- Sits at each end of a magnet rotor, closes the magnet row endways, and gives metal that can be taken away to balance the rotor.
- Datum: the end face of the rotor's iron, and the shaft's axis.
- Shaft seat: 14.00 mm, ground. It must stay put without help from its neighbours.
- The magnets' outside is 27.0 mm across, and a band over them makes 27.5. The stator's bore is 28.5.
- It lies 0.1 mm from magnets of both polarities and must not lead flux between them.
- The rotor weighs 0.4 kg, turns at 8,000 rpm and is to be balanced to G2.5.
- It may take up to 5 mm of length at each end; the shaft's shoulder is set to suit.
- 2,000 a year.

A steel ring would short the magnets' ends, so the metal must be non-magnetic. It should also be dense, to make each drilled hole count. Brass C360 is both, and turns quickly from bar.

G2.5 at 8,000 rpm allows 3 µm, or 0.4 kg × 3 µm = 1.2 g mm. A 3 mm drill going 2 mm deep, of which its point takes 0.9 mm, removes 0.08 g; at a radius of 11 mm that corrects 0.9 g mm. A thickness of 3 mm therefore gives useful steps without drilling through.

The outside is 27 mm, level with the magnets and inside the band's diameter. The 13.97 mm bore is 0.03 mm tight on the shaft. Chamfers of 0.3 mm start the press fit.

The model, in OpenSCAD:

```openscad
// Balancing ring. Shuts the magnets in, and gives the metal that is drilled away in balancing

$fn = 96;

core_seat_d = 14;
ring_bore = core_seat_d - 0.03;
magnet_d = 27;
ring_t = 3;


// The half section of a turned bush, with all four corners chamfered.
module bush(outer, bore, length, edge = 0.3) {
    wall = (outer - bore) / 2;
    translate([bore / 2, 0])
        hull() {
            translate([edge, 0]) square([wall - 2 * edge, length]);
            translate([0, edge]) square([wall, length - 2 * edge]);
        }
}


module balancing_ring() {
    rotate_extrude() bush(magnet_d, ring_bore, ring_t);
}

balancing_ring();
```
